A 60 kg serving robot on small castors needs posts under its base plate that catch it when someone pushes it over. Each post hangs from an M6 stud that stands 11 mm out of the plate's underside, 70 mm above the floor, and must end 8 mm above the floor so that it clears the foot of a ramp. At worst one post takes the whole weight, 590 N, with a scraping drag of half that, and it may meet small floor edges while the robot rolls. A circle of 28 mm round the stud is free. The floor is mopped daily. We need 900 a year.

The length follows from the gap: 70 − 8 = 62 mm. The drag of 295 N on that lever gives 18 N m at the plate. A hexagon bar 17 across flats has about 500 mm³ of section modulus beside its tapped hole, so aluminium sees 36 MPa. If the post rocks on a flat, 8.5 mm from the axis, the stud takes 2.1 kN, or about 106 MPa.

Hexagon bar also gives the spanner its grip with no milling. The lathe faces and taps one end, then turns the other. The M6 thread is 14 deep for 11 mm of stud, so the post seats on the plate and not on the thread's end.

The foot is 12 mm across, with a 45-degree cone above it that meets the hexagon's corners 3.8 mm up, so no corner catches on a small edge. The outside is painted black.

CAD program (OpenSCAD, mm):

```openscad
// Tip skid. A hexagon post that is screwed onto its stud; the cone at its foot rides over edges.

$fn = 96;
eps = 0.01;

BASE_Z = 70;
SKID_Z = 8;
SKID_AF = 17;
SKID_FOOT = 12;
SKID_TAP = 14;

PITCH = 1;  // M6
SKID_L = BASE_Z - SKID_Z;
SKID_CONE = 4.5;  // the cone runs out past the hexagon's corners

foot = SKID_FOOT / 2;

// A blind tapped hole from z = 0 down: thread, core hole and the drill's point.
module tapped(d, pitch, length) {
    core = d - pitch;
    deep = length + 3 * pitch;
    rotate_extrude()
        polygon([
            [0, eps], [d / 2, eps], [d / 2, -length],
            [core / 2, -length], [core / 2, -deep], [0, -deep - 0.3 * core]
        ]);
}

module skid() {
    difference() {
        intersection() {
            translate([0, 0, -SKID_L])
                cylinder(r = SKID_AF / 2 / cos(30), h = SKID_L, $fn = 6);
            rotate_extrude()
                polygon([
                    [0, -SKID_L], [foot, -SKID_L],
                    [foot + SKID_CONE, SKID_CONE - SKID_L],
                    [foot + SKID_CONE, eps], [0, eps]
                ]);
        }
        tapped(6, PITCH, SKID_TAP);
    }
}

skid();
```
